- Carries a sliding parcel box under a delivery drone.
- Datum: the underside of two longerons, at the body's rear wall; y aft, z up.
- The longerons are 20 mm wide, centred at x ±117. The roof is glued to their undersides along its whole length, and M4 bolts pass through both at y 24, 160 and 387. The bolt heads lie under the roof and reach down to z −5.
- The box is 301 mm wide and 434 mm long, its top at z −2 along both edges. Between them the top is sunk to z −6 over a width of 269 mm, to pass under the bolt heads. A groove in each side has its upper face at z −22 and is 5 mm high. Above the grooves the box is 301 mm wide, within them 278 mm.
- The box enters from the rear and must stop with its front at y 4.5. The operator needs a place to set it down before pushing.
- Skid legs stand beside the box, 155 mm from the middle at the height of its top.
- Load: 8 kg at 2.2 g, 175 N.
- Rain; 100 a year.

A folded sheet can be roof, guides and rails at once. I laser-cut it from 1 mm 5052, which takes the 1.5 mm inner bend radius without cracking.

It is 306 mm wide, which leaves the box 1.5 mm on each side and still clears the legs. The edges fold down and then in, as 13 mm lips with their upper faces at z −22. They enter the box's grooves. With 87 N on each lip at a lever of 12 mm, the bend sees about 16 MPa.

The roof ends at y 404, but the sides and lips run on to 446 as an open ledge to set the box on. Over the last 24 mm the mouth between the lips widens by 8 mm on each side, so the box finds its way in.

At the front a tab 60 mm wide folds down 20 mm and stops the box at y 4.5. Two windows 208 mm wide save mass between the bolt rows.

The part in FreeCAD (millimetres):

```python
"""Cargo roof. Its edges are folded under as the rails of the cargo box; a tab at the front stops the box."""

import FreeCAD as App
import Part
from FreeCAD import Vector

CLEAR = {3: 3.4, 4: 4.5, 5: 5.5, 6: 6.6}
LONGERON_X = 117
LEG_KNEE = (222, 387, -195)
SHEET_T, SHEET_R = 1, 1.5
ROOF_W, ROOF_YS, ROOF_DROP, ROOF_LIP, ROOF_STOP_W, ROOF_BOLT_YS = 306, (6, 404), 23, 13, 60, (24, 160, LEG_KNEE[1])
ROOF_STOP_H = 20
ROOF_WINDOW_R = 24
LEDGE_END, LEDGE_DROP, LIP_TAPER = 446, 4, (8, 24)  # the rails run on behind the roof, as a ledge to set the box on
BOX_Y = 4.5
SIDES = (-1, 1)
X, Y, Z = Vector(1, 0, 0), Vector(0, 1, 0), Vector(0, 0, 1)


def rounded_box(length, width, height, corner, axis, radius):
    """Box from its low corner, with the four edges along axis rounded."""
    box = Part.makeBox(length, width, height, corner)
    edges = [e for e in box.Edges if abs((e.Vertexes[1].Point - e.Vertexes[0].Point).dot(axis)) > 1e-6]
    return box.makeFillet(radius, edges)


ROOF_WINDOWS = [(0, y, 2 * LONGERON_X - 26, length) for y, length in ((90, 116), (272, 200))]  # x, y, width, length
ROOF_HOLES = [(side * LONGERON_X, y, CLEAR[4]) for side in SIDES for y in ROOF_BOLT_YS]

front, rear = ROOF_YS
mouth = ROOF_W / 2 - ROOF_LIP

# folded sheet, open below between the lips
roof = rounded_box(ROOF_W, LEDGE_END - front, ROOF_DROP,
                   Vector(-ROOF_W / 2, front, -ROOF_DROP), Y, SHEET_R + SHEET_T)
inside = rounded_box(ROOF_W - 2 * SHEET_T, LEDGE_END - front, ROOF_DROP - 2 * SHEET_T,
                     Vector(-ROOF_W / 2 + SHEET_T, front, -ROOF_DROP + SHEET_T), Y, SHEET_R)
opening = Part.makeBox(2 * mouth, LEDGE_END - front, ROOF_DROP, Vector(-mouth, front, -1.5 * ROOF_DROP))
roof = roof.cut(inside).cut(opening)

# ledge behind the roof, with tapered lips
roof = roof.cut(Part.makeBox(2 * ROOF_W, LEDGE_END, ROOF_DROP, Vector(-ROOF_W, rear, -LEDGE_DROP)))
taper = Part.Face(Part.makePolygon([
    Vector(-mouth, LEDGE_END - LIP_TAPER[1], 0),
    Vector(mouth, LEDGE_END - LIP_TAPER[1], 0),
    Vector(mouth + LIP_TAPER[0], LEDGE_END, 0),
    Vector(-mouth - LIP_TAPER[0], LEDGE_END, 0),
    Vector(-mouth, LEDGE_END - LIP_TAPER[1], 0),
]))
roof = roof.cut(taper.extrude(Vector(0, 0, -ROOF_DROP)))

# tab at the front, bent down
stop_y = BOX_Y - SHEET_T
stop = rounded_box(ROOF_STOP_W, 40, 2 * ROOF_STOP_H,
                   Vector(-ROOF_STOP_W / 2, stop_y, -2 * ROOF_STOP_H), X, SHEET_R + SHEET_T)
stop = stop.cut(rounded_box(ROOF_STOP_W, 40 - 2 * SHEET_T, 2 * ROOF_STOP_H - 2 * SHEET_T,
                            Vector(-ROOF_STOP_W / 2, BOX_Y, -2 * ROOF_STOP_H + SHEET_T), X, SHEET_R))
stop = stop.common(Part.makeBox(ROOF_STOP_W, front + 10 - stop_y, ROOF_STOP_H,
                                Vector(-ROOF_STOP_W / 2, stop_y, -ROOF_STOP_H)))
roof = roof.fuse(stop).removeSplitter()

# windows and bolt holes
for x, y, width, length in ROOF_WINDOWS:
    roof = roof.cut(rounded_box(width, length, SHEET_T,
                                Vector(x - width / 2, y - length / 2, -SHEET_T), Z, ROOF_WINDOW_R))
for x, y, diameter in ROOF_HOLES:
    roof = roof.cut(Part.makeCylinder(diameter / 2, SHEET_T, Vector(x, y, -SHEET_T)))

result = roof.removeSplitter()
Part.show(result)
```
